Needed: an outer cover for the gear drive on a pool robot's side, 40,000 a year. I measure outward from the robot's middle, along the travel from its centre, and up from the floor.

Two gears, 76 mm over their teeth with 10.25 mm bores, turn at ±48.3 along and 63.6 up, 149 to 157 out. Nothing yet keeps them on their posts. These posts, and two more at ±90 along and 31 up, end 157.5 out and take 3.5 x 13 screws. A lugged track runs 161 to 180 out, 38 mm in radius round ±150 along and 45.5 up; its wheels end at 186. A shelf under the gears, 17.6 to 20 up and for most of its length 180 out, already guards them from below. The track must meet steps freely below and at both ends. Overhead is a flange whose underside is an arc of 540 mm radius, crown at 158 up. Separate trims sit at 204.5 out, beyond ±105 along, with 2.9 mm screws at ±120, 58 up and ±158, 48 up. Stay within 240 out. Sun, chlorine, knocks.

The shelf shuts in the gears from below. The cover has to do so from above and outside, yet leave the track bare where it works. Below 60 mm of height its skirt is cut back to 188 mm out, 2 mm past the wheels. The ends are cut back too, on a slant, so the lugs stand free there. Above 60 mm it runs inward as a hood over the track.

ASA stands the sun, and moulding suits a tapered shell with a 2.2 mm wall. The profile shrinks outward, which gives the mould its draft.

Four hollow towers come down from the outer face to the posts and sink the screws. Their ends are 12.4 mm across, wider than the gears' 10.25 mm bores, so the two upper ones also keep the gears on. That saves two washers and two screws a side.

The trims lie in flat recesses at 204.5 mm and are screwed from inside, so no screw shows on them. The shell's inner corners are rounded by half the wall, the towers' feet by 0.6 mm.

CAD program (CadQuery, mm):

```python
"""Side cover. x runs along the travel from the robot's centre, y up from the floor, z outward from the robot's middle.
In the constants' names, X means outward, Y along and Z up."""

import math
import cadquery as cq

WALL = 2.5
FINE_DRAFT = 0.6
SMALL_ROOT = 0.6
SMALL_CLEAR = 3.2
CLEAR = 3.9
TOWER_BORE, TOWER_WALL = 8.4, 2  # hollow towers that sink a screw
DRIVE_Z = 75
MODULE = 2
GEAR_X = 149
GEAR_WIDTH = 8
PINION_TEETH = 13
LARGE_TEETH = 36
PINION_SHIFT = 0.3
IDLER_DIP = 13.3  # sets the two wheels of a side half a tooth apart, as the track needs
STUB_TO = GEAR_X + GEAR_WIDTH + 0.5
COVER_POST = (90, 31)
COVER_X = (141.5, 204.5, 213.5)
COVER_PROFILES = ([(186, 16, 28), (186, 76, 45), (166, 117, 35), (85, 140, 60), (0, 147, 500)],
                  [(178.5, 19, 26), (178.5, 58, 40), (160, 86, 35), (85, 104, 60), (0, 108, 500)],
                  [(176.5, 21, 24), (176.5, 54, 26), (159, 76, 33), (85, 91, 60), (0, 94, 500)])
COVER_WALL, COVER_RIM_X, HOOD_Y = 2.2, 188, (133, 165)
TRIM_Y = 105
TRIM_SCREWS = [(120, 58), (158, 48)]


def sin(a):
    return math.sin(math.radians(a))


def cos(a):
    return math.cos(math.radians(a))


def tan(a):
    return math.tan(math.radians(a))


def polar(r, a, centre=(0, 0)):
    return (centre[0] + r * cos(a), centre[1] + r * sin(a))


LARGE_AT = polar(MODULE * ((PINION_TEETH + LARGE_TEETH) / 2 + PINION_SHIFT), -IDLER_DIP, (0, DRIVE_Z))
COVER_SCREWS = [(s * y, z) for y, z in (LARGE_AT, COVER_POST) for s in (1, -1)]


def both(half):
    """An outline from its right half, mirrored in x = 0."""
    return half + [(-x, y, r) for x, y, r in reversed(half) if x]


def outline(corners, inset=0, z=0):
    """A closed line through corners (x, y, radius), drawn in by inset."""
    points = [cq.Vector(x, y, z) for x, y, _ in corners]
    sense = math.copysign(1, sum(a.cross(b).z for a, b in zip(points, points[1:] + points[:1])))
    bends = []
    for k, p in enumerate(points):
        a, b = (p - points[k - 1]).normalized(), (points[(k + 1) % len(points)] - p).normalized()
        p = p + cq.Vector(-a.y - b.y, a.x + b.x, 0) * (sense * inset / (1 + a.dot(b)))
        turn = math.atan2(a.cross(b).z, a.dot(b))
        r = corners[k][2] and max(corners[k][2] - inset * sense * math.copysign(1, turn), 0.3)
        t = r * math.tan(abs(turn) / 2)
        bends.append((p - a * t, p + (b - a).normalized() * (r * (1 / math.cos(turn / 2) - 1)), p + b * t) if r else (p,))
    edges = []
    for last, bend in zip(bends[-1:] + bends, bends):
        edges.append(cq.Edge.makeLine(last[-1], bend[0]))
        if len(bend) > 1:
            edges.append(cq.Edge.makeThreePointArc(*bend))
    return cq.Wire.assembleEdges(edges)


def pegs(points, d, z0, z1):
    """Round bosses or holes, d across at z1, that widen toward z0."""
    height = abs(z1 - z0)
    cone = cq.Solid.makeCone(d / 2 + height * tan(FINE_DRAFT), d / 2, height, cq.Vector(0, 0, z0), cq.Vector(0, 0, z1 - z0))
    return cq.Workplane("XY").pushPoints(points).eachpoint(lambda place: cone.moved(place), True)


def holes(points, d, z0, z1):
    return cq.Workplane("XY", origin=(0, 0, z0)).pushPoints(points).circle(d / 2).extrude(z1 - z0)


def creases(body, above, inside=True):
    """The edges higher than above at which two faces meet in an inside corner, or in an outside one."""
    solid = body.solids().val()
    met, found = [], []
    for face in solid.Faces():
        for edge in face.Edges():
            middle = edge.positionAt(0.5)
            if middle.z <= above:
                continue
            normal = face.normalAt(middle)
            for twin, other in met:
                if edge.isSame(twin) and math.degrees(normal.getAngle(other)) > 20:
                    # a small step across the edge ends in material only at an inside corner
                    if solid.isInside(middle + (normal - other) * 0.01, 1e-6) == inside:
                        found.append(edge)
            met.append((edge, normal))
    return found


def cover_body(inset):
    places = (COVER_X[0] - inset, COVER_X[1] - inset / 2, COVER_X[2] - inset)
    body = cq.Solid.makeLoft([outline(both(p), inset * k, z) for p, z, k in zip(COVER_PROFILES, places, (0.6, 1.05, 0.9))], True)
    corners = [(TRIM_Y - 0.4, 0, 0), (220, 0, 0), (220, 116, 0), (130, 116, 0), (TRIM_Y - 0.4, 90, 20)]
    levels = (COVER_X[2] + 1, COVER_X[1] - inset + 0.02 * (not inset))
    seat = cq.Solid.makeLoft([outline(corners, -inset - (z - COVER_X[1]) * tan(2), z) for z in levels], True)
    return cq.Workplane(obj=body).cut(cq.Workplane("XY").newObject([seat, seat.mirror("YZ")]))


def cover_relief():
    """What is cut away to leave the hood over the track."""
    low = COVER_X[0] - 11.6
    return (
        cq.Workplane("XZ", origin=(0, -50, 0))
        .polyline([(HOOD_Y[0] - 8, low), (260, low), (260, COVER_RIM_X), (HOOD_Y[1], COVER_RIM_X)])
        .close()
        .extrude(-300)
        .mirror("YZ", union=True)
        .union(cq.Workplane("XY", origin=(-260, -50, low)).box(520, 110, COVER_RIM_X - low, centered=False))
    )


room = cover_body(COVER_WALL)
room = room.newObject(creases(room, COVER_RIM_X, False)).fillet(COVER_WALL / 2)

cover = (
    cover_body(0)
    .cut(room)
    .cut(cover_relief())
    .union(pegs(COVER_SCREWS, TOWER_BORE + 2 * TOWER_WALL, COVER_X[2] - 1, STUB_TO))
)
cover = cover.newObject(creases(cover, COVER_X[1] + 1)).fillet(SMALL_ROOT)
cover = (
    cover
    .cut(pegs(COVER_SCREWS, TOWER_BORE, COVER_X[2] + 1, STUB_TO + WALL))
    .cut(holes(COVER_SCREWS, CLEAR, STUB_TO - 1, STUB_TO + 4))
    .cut(holes([(s * y, z) for y, z in TRIM_SCREWS for s in (1, -1)], SMALL_CLEAR, COVER_X[1] - 4, COVER_X[1] + 1))
)

result = cover
```
